- Gives a caster its fixing under one corner of a machine's sheet-steel base. Four per machine, 800 a year.
- Datum: the caster's middle, on the face where its plate bears.
- Caster plate: 70 x 92, 3 thick, held by four M8 screws at x ±25, y ±36, put in from below.
- It lies under a 3 mm floor sheet, in a corner of the base's walls, and is welded to both walls; the fold there has an inner radius of 4.
- A bin slides on the floor sheet, so nothing may stand up through it.
- Load: the machine weighs up to 450 kg. On an uneven floor two casters carry it all, 2,200 N each, with knocks from door sills.

Three millimetres of floor would give an M8 screw little more than two turns of thread, and nuts on top would foul the bin. So the thread goes into a separate pad: 10 mm of S235, eight turns deep. A 12 mm screw through the 3 mm caster plate then ends 1 mm short of the pad's upper face.

The pad is 88 x 100, so the whole caster plate bears on it and the 2,200 N spreads into the floor sheet and the walls beside it. Corners of radius 5 clear the radius of 4 in the base's fold.

It is laser cut and tapped through at the four places. All four pads are alike, and the threads are masked when the base is painted.

CAD program (OpenSCAD, mm):

```openscad
// Caster pad.

$fn = 96;

PAD_T = 10;
CASTER_PAD = [88, 100];
CASTER_HOLES = [for (x = [-25, 25], y = [-36, 36]) [x, y]];
CORNER_R = 5;
HOLE_D = 8;
eps = 0.01;

module window(size, radius) {
    offset(r = radius)
        square([size[0] - 2 * radius, size[1] - 2 * radius], center = true);
}

difference() {
    linear_extrude(height = PAD_T)
        window(CASTER_PAD, CORNER_R);

    for (c = CASTER_HOLES)
        translate([c[0], c[1], -eps])
            cylinder(d = HOLE_D, h = PAD_T + 2 * eps);
}
```
